Two of these join the curved front bumper to the robot's frame, and the bumper must come off as one unit with them.

Datum is an upright M10 bolt through the middle of a 60 mm wide frame tube that runs across the machine; your part lies on the tube's flat top. The bumper is a steel box tube. Its rear face is an upright arc of 2,341 mm radius, centred 2,215 mm behind the bolt and 330 mm toward the machine's middle. The bumper is 120 mm high, and its mid height is 18 mm above the tube's top.

A 1 kN push at the far end of the bumper's contact face puts 1.64 kN on the nearer joint, at mid height. Outdoors, in mud. 60 a year, left and right.

A flat plate is enough, since the tube's top lies within the bumper's height. It is 8 mm S235, 70 mm wide, laser cut, welded to the bumper and powder coated with it.

The front edge is cut to the bumper's own arc, so it is 97 to 107 mm from the bolt and the weld gap stays even. Turned over, the same plate fits the other side.

The push acts 14 mm above the plate's middle: 1.64 kN × 14 mm = 23 N·m. At the weakest section, through the 11 mm hole, 59 × 8² / 6 = 629 mm³ carries it at 37 MPa against 235. The plate runs 25 mm behind the bolt, with R15 corners.

The model, in OpenSCAD:

```openscad
// Front bumper lug.

$fn = 96;

CLEAR_10 = 11;
NOSE_Y = 1505;
NOSE_R = 2340;
FRONT_BUMPER = [30, 120, 2];
FRONT_BUMPER_PROUD = 41;
CONTACT_T = 10;
FRONT_LUG_X = 330;
LUG_W = 70;
LUG_T = 8;
LUG_CORNER_R = 15;
NOSE_TUBE_Y = 1380;

NOSE_CENTRE_Y = NOSE_Y - NOSE_R;
BUMPER_FACE_R = NOSE_R + FRONT_BUMPER_PROUD - CONTACT_T;
BUMPER_R = BUMPER_FACE_R - FRONT_BUMPER[0] / 2;

// A plate with its two lower corners rounded.
module outline() {
    hull() {
        for (x = [-1, 1])
            translate([x * (LUG_W / 2 - LUG_CORNER_R), -25 + LUG_CORNER_R])
                circle(r = LUG_CORNER_R);
        translate([-LUG_W / 2, 0])
            square([LUG_W, 150]);
    }
}

linear_extrude(height = LUG_T, center = true)
    difference() {
        intersection() {
            outline();
            // The back of the curved bumper tube
            translate([-FRONT_LUG_X, NOSE_CENTRE_Y - NOSE_TUBE_Y])
                circle(r = BUMPER_R - FRONT_BUMPER[0] / 2, $fn = 2880);
        }
        circle(d = CLEAR_10);
    }
```
